Design the foot that holds a 24 kg robot arm, with 5 kg in its hand, on a level plate. Measure from the sole, on the arm's vertical axis.

Below: the plate is 20 thick, with a 60 mm bore, four M8 threads on a 140 circle and, midway between two of them on the same circle, a 6 mm dowel. A round cable plug comes up through the bore; its M20 panel socket, with a nut of 25 across flats, belongs in the foot.

Above: the first joint's fixed flange, 109.9 across, has its end face 16 mm up and twelve radial M4 threads 24 mm up. A 3 mm dowel stands 4 mm down from that face, 51 off axis, midway between two threads, 90° clockwise from the large dowel seen from above. The turning housing, 122 across, starts 32 mm up. A rubber band 15.2 wide covers the screws on a 117 land, 14 wide, and its upper edge wipes on the turning housing to keep spills out.

Tipping moment and twist each peak at 204 N·m. Indoors, with spills; 60 a year.

Nearly everything here is round and concentric, so I turn it from 6061-T6 bar, then drill it and mill the one slot.

The sole is a flange of 158 × 10. An M8 head is 13 across and sits on a 140 circle, so it needs metal from 63.5 to 76.5 radius; the 122 body and the 158 rim just frame it. At 204 N·m the worst screw pulls about 900 N, little for an M8.

A 4 mm spigot of 59.96 centres the foot in the plate's bore. The dowel therefore only has to stop rotation, and it lies in a radial slot 0.8 longer than wide, so spigot and dowel don't fight. The spigot's 3 mm floor has a 20.2 hole for the socket, with a 50 mm well round its nut.

The upper bore is 110, with a shoulder for the joint's flange. The wall ends 31 mm up, 1 mm below the turning housing. Twelve countersunk holes sit in the 117 land.

The part in OpenSCAD (millimetres):

```openscad
// Foot, drawn upside down: z runs down the arm's axis, and the sole lies at z = 51.

$fn = 96;

d = 122;
port_z = -71;
screw = 4;
radial = 12;
band_d = 117;
band_w = 14;
flange_d = 110;
flange_top = 35;
neck_d = 94;

PORT_Z = 20;
FIT = 0.04;
LEAD_IN = 0.6;
DOWEL = 3;
DOWEL_SLOT = 0.8;  // the plate's dowel lies in a radial slot, this much longer than wide
FOOT_D = 158;
FOOT_T = 10;
FOOT_PCD = 140;
FOOT_TO_J2 = 122;
FOOT_PILOT = 60;  // its spigot in the arm plate carries the arm's socket
FOOT_SUNK = 4;
FOOT_FLOOR = 3;
FOOT_DOWEL = 6;
SOCKET_D = 20;
CLEAR = [[2, 2.4], [3, 3.4], [4, 4.5], [5, 5.5], [6, 6.6], [8, 9]];
eps = 0.1;

// The (r, z) corners of a turned profile; a third number is a chamfer.
function broken(points) =
    let (n = len(points))
    [for (k = [0 : n - 1])
        let (p = points[k], corner = [p[0], p[1]])
        each len(p) == 2 ? [p] :
            [for (q = [points[(k + n - 1) % n], points[(k + 1) % n]])
                let (side = [q[0], q[1]] - corner)
                corner + side * p[2] / norm(side)]];

function spaced(count, first = 0) = [for (k = [0 : count - 1]) first + 360 * k / count];

module turned(points) {
    rotate_extrude() polygon(broken(points));
}

// Clocks a piece that a spigot or another dowel places: a close fit on the dowel's sides, and free along the radius.
module dowel_slot(d, pcd) {
    hull()
        for (side = [-1, 1])
            translate([pcd / 2 + side * DOWEL_SLOT / 2, 0]) circle(d = d + FIT / 2);
}

module drill(d, depth) {
    translate([0, 0, -depth - eps]) cylinder(d = d, h = depth + 2 * eps);
}

// Takes an ISO 10642 head.
module countersink(size, depth) {
    head = 1.12 * size;
    hole = lookup(size, CLEAR) / 2;
    turned([[0, 0.5], [head + 0.5, 0.5], [hole, hole - head], [hole, -depth], [0, -depth]]);
}

band_middle = PORT_Z + band_w / 2;

module coupling_screws() {
    for (a = spaced(radial, 180 / radial))
        rotate([0, 0, a]) translate([band_d / 2, 0, band_middle]) rotate([0, 90, 0]) children();
}

FOOT_Z = FOOT_TO_J2 + port_z;  // the sole; a height above it is FOOT_Z - z

module foot_profile() {
    r = flange_d / 2;
    top = PORT_Z + band_w;
    pilot = (FOOT_PILOT - FIT) / 2;
    end = FOOT_Z + FOOT_SUNK;
    hole = SOCKET_D / 2 + 0.1;
    well = FOOT_PILOT / 2 - 5;
    polygon(broken([
        [r, PORT_Z, LEAD_IN], [band_d / 2, PORT_Z, 0.3], [band_d / 2, top],
        [d / 2, top, 0.3], [d / 2, FOOT_Z - FOOT_T],
        [FOOT_D / 2, FOOT_Z - FOOT_T, 2], [FOOT_D / 2, FOOT_Z, LEAD_IN],
        [pilot, FOOT_Z], [pilot, end, LEAD_IN],
        [hole, end, 0.3], [hole, end - FOOT_FLOOR],
        [well, end - FOOT_FLOOR], [well, FOOT_Z - FOOT_FLOOR, 0.3],
        [neck_d / 2, FOOT_Z - FOOT_FLOOR], [neck_d / 2, flange_top, 0.3], [r, flange_top]
    ]));
}

module foot() {
    difference() {
        rotate_extrude($fn = 360) foot_profile();
        coupling_screws() countersink(screw, 6);
        translate([0, (flange_d + neck_d) / 4, flange_top])
            rotate([180, 0, 0]) drill(DOWEL + 0.1, FOOT_Z);
        for (a = spaced(4, 45))
            rotate([0, 0, a]) translate([FOOT_PCD / 2, 0, FOOT_Z]) drill(lookup(8, CLEAR), FOOT_T);
        translate([0, 0, FOOT_Z - FOOT_T - eps])
            linear_extrude(FOOT_T + 2 * eps) dowel_slot(FOOT_DOWEL, FOOT_PCD);
    }
}

foot();
```
